A small folded drive has three spur gears in a pocket at its rear. This part closes the pocket and holds the outer end of the middle gear's axle. Two drives a hand make 2,000 a year.

Put the origin on the screw's axis, with y toward the motor:
- axle end, 2.012 mm, at (0, 6), to be held firmly; it is 0.55 mm long from its shoulder, with a 0.1 mm chamfer;
- two 1.5 mm dowels standing in the housing at (±3.9, 8.4), which set the position;
- M1.2 screws at (±4.4, ±4.4), shared with a load cell that lies flat on the outside, and at (±4.4, 15.2).

The housing is 11 mm wide and starts at y −5.6. A circuit board's pads lie at y 17.3, and the load cell's flat tail folds over the edge to reach them, so stay below that. The drive can spare 1 mm of length. The gears put up to 52 N on the axle, half at each end. The drive's thrust, 271 N, passes through to the load cell.

Length is scarce, so the lid is a flat sheet 0.8 mm thick. The axle's end bears on 0.45 mm of that, short of its chamfer, so its 26 N presses on 2 × 0.45 mm, which is 29 MPa. The 271 N only squeezes the sheet between two flat faces. Stainless 304 does this without hardening or plating.

What matters is where the axle's hole lies, because it sets how the gears mesh. The outline is laser cut, 11 × 22.1 mm, and ends at y 16.5, below the board's pads. The holes that locate are then drilled and reamed through lid and housing clamped together, and the two stay a pair, because the dowels leave only 0.002 to 0.008 mm of play. The two for the dowels are then opened in the lid to 1.51 mm and slide on. The axle's hole is 2.0 mm and grips its 2.012 mm end.

The six screw holes are 1.3 mm, loose on M1.2, so that the dowels alone decide the position. Corners are rounded to 1 mm.

CAD program (OpenSCAD, mm):

```openscad
// Gear lid.

$fn = 96;

PIN_D = 2;
M12_CLEAR = 1.3;
CASE_W = 11;
CASE_LOW = -5.6;
CASE_R = 1;
CASE_Z = 6.3;
TIE_SCREWS = [for (x = [-4.4, 4.4], y = [-4.4, 4.4]) [x, y]];
SERVO_Y = 5.7;
MODULE = 0.3;
PINION_TEETH = 16;
WHEEL_TEETH = 24;
IDLER_Y = MODULE * (PINION_TEETH + WHEEL_TEETH) / 2;
FOLD = IDLER_Y + MODULE * PINION_TEETH;  // motor beside the screw in the folded actuator
HOUSING_Z = 7.1;
LID_SCREWS = [for (p = TIE_SCREWS) if (p[1] > 0) [p[0], FOLD + p[1]]];
LID_DOWELS = [for (x = [-3.9, 3.9]) [x, (IDLER_Y + FOLD) / 2]];
LID_DOWEL_SLIP = 1.51;

module case_outline(top) {
    offset(r = CASE_R)
        offset(delta = -CASE_R)
            translate([-CASE_W / 2, CASE_LOW])
                square([CASE_W, top - CASE_LOW]);
}

module holes(points, d) {
    for (at = points)
        translate(at)
            circle(d = d);
}

module lid() {
    linear_extrude(height = HOUSING_Z - CASE_Z)
        difference() {
            case_outline(FOLD + SERVO_Y);
            holes(concat(TIE_SCREWS, LID_SCREWS), M12_CLEAR);
            holes([[0, IDLER_Y]], PIN_D);
            holes(LID_DOWELS, LID_DOWEL_SLIP);
        }
}

lid();
```
